- Carries a thin-film temperature element inside a closed metal sleeve and spreads its heat into the sleeve's end.
- Datum: the tip of the sleeve's blind bore, on its axis. The bore is 2.3 mm across, with a 140° drill-point floor.
- Element: 1.6 mm wide, 0.5 mm thick and 7 mm long, with a solderable back. A bead at its upper end is 1.5 mm long and 1 mm thick, and the leads leave upward from it.
- The element is soldered on first, on the bench; the pair is then soldered into the sleeve.
- Heat: up to 1 W, with as small a temperature drop as practical.
- Only the lowest 12 mm of the sleeve may be bridged; the rest must stay a poor conductor.
- Sealed from the gas, -40 to 130 °C.
- Yearly need: 4,500, three per probe.

Copper is the plain choice: it conducts well, takes solder and never meets the gas here. The core is turned from rod at 2.2 mm, which leaves a 0.05 mm solder gap in the bore. Its 140° point matches the floor.

A flat is milled along the upper 5 mm of the 9 mm length. It lies 0.25 mm off the axis, so the 0.5 mm element sits centred in the bore. The flat is 2.1 mm wide and supports the element's full 1.6 mm. The element overhangs the core by 2 mm, which keeps its thicker bead 0.5 mm clear of the copper.

The lower 4 mm stays a full round. Even if the whole 1 W ran through it to the tip, the drop would be 1 x 4/(0.39 x 3.8) = 2.7 K.

CAD program (OpenSCAD, mm):

```openscad
// Core.

$fn = 96;

eps = 0.01;

POINT = tan(20);  // rise of a 140 degree drill point
PIN_D = 3;
CORE_D = 2.2;
CORE_L = 9;
CONTACT_L = 5;
CHIP_T = 0.5;

difference() {
    rotate_extrude()
        polygon([
            [0, 0],
            [CORE_D / 2, CORE_D / 2 * POINT],
            [CORE_D / 2, CORE_L],
            [0, CORE_L]
        ]);

    // Contact face for the element
    translate([-PIN_D / 2, CHIP_T / 2 - PIN_D, CORE_L - CONTACT_L])
        cube([PIN_D, PIN_D, CONTACT_L + eps]);
}
```
